- Holds the end of an optical fibre in a benchtop photometer. In one place its end face also carries a 1 to 2 µL drop; in the other it faces a second fibre across 0.4 mm of air.
- Datum: the flat floor of its seat. The end face lies 10 mm out from it in both places.
- Both seats are 3.2 mm in diameter, and 3.0 mm over the last 0.5 mm. A hole in the floor, 2 or 2.5 mm wide, lets the fibre lead out.
- The fibre is 0.37 mm across for its last 2.5 mm, then 0.9 mm over its jacket.
- At the drop, a rubber diaphragm with a 2.6 mm hole must seal on it, anywhere from 1 to 4.5 mm below the face.
- Loads: 1.0 N along the axis as it lifts the sample arm (1.4 N at the grip x 64/89), and 2 N sideways from a wipe.
- Water, ethanol and dilute bleach reach it.
- 6,000 a year.

The drop decides the end's shape. On the full 3.17 mm diameter, 1 µL would stand only about 0.25 mm high. I cut the end back at 45° to a 2 mm face with a sharp rim, where the same drop stands about 0.6 mm. The cone ends 0.6 mm below the face, so the diaphragm always grips the full cylinder.

The body has 0.03 mm of play in its seat, which the adhesive fills. Its last 1.5 mm tapers to 2.87 mm. Without that taper it would jam where the seat narrows to 3.0 mm, and the face would stand too high.

A 1 mm bore takes the jacket to 2.5 mm from the face. From there a 0.4 mm bore centres the fibre. Face and fibre are lapped together after bonding.

It is turned from 316 stainless, which stands wiping with dilute bleach. One part serves both places, because both need 10 mm from floor to face.

The part in build123d (millimetres):

```python
"""Ferrule. Its face lies at z = 0."""

import math
from build123d import *

FACE_D = 2
FERRULE_D = 3.17
FERRULE_L = 10
FERRULE_LEAD = 1.5
FIBRE_BORE = 0.4
FIBRE_BARE = 2.5
JACKET_BORE = 1


def tan(degrees):
    return math.tan(math.radians(degrees))


def pin(d, z0, z1, at=(0, 0), taper=0):
    """A round of that size at z0, which narrows toward z1."""
    h = abs(z1 - z0)
    solid = Solid.make_cone(d / 2, d / 2 - h * tan(taper), h) if taper else Solid.make_cylinder(d / 2, h)
    return Pos(*at, z0) * Rot(180 * (z1 < z0), 0, 0) * solid


def drilled(d, z0, z1, at=(0, 0)):
    """A blind hole from z0 to z1, which ends in the drill's point."""
    h = abs(z1 - z0)
    return Pos(*at, z0) * Rot(180 * (z1 < z0), 0, 0) * turned((0, 0), (d / 2, 0), (d / 2, h), (0, h + d / 2 / tan(59)))


def turned(*profile):
    with BuildPart() as part:
        with BuildSketch(Plane.XZ):
            Polygon(*profile, align=None)
        revolve()
    return part.part


r, face = FERRULE_D / 2, FACE_D / 2
with BuildPart() as ferrule:
    add(turned((0, 0), (face, 0), (r, face - r), (r, FERRULE_LEAD - FERRULE_L), (r - 0.15, -FERRULE_L), (0, -FERRULE_L)))
    add([pin(FIBRE_BORE, 0, -FERRULE_L), drilled(JACKET_BORE, -FERRULE_L, -FIBRE_BARE)], mode=Mode.SUBTRACT)

result = ferrule.part
```
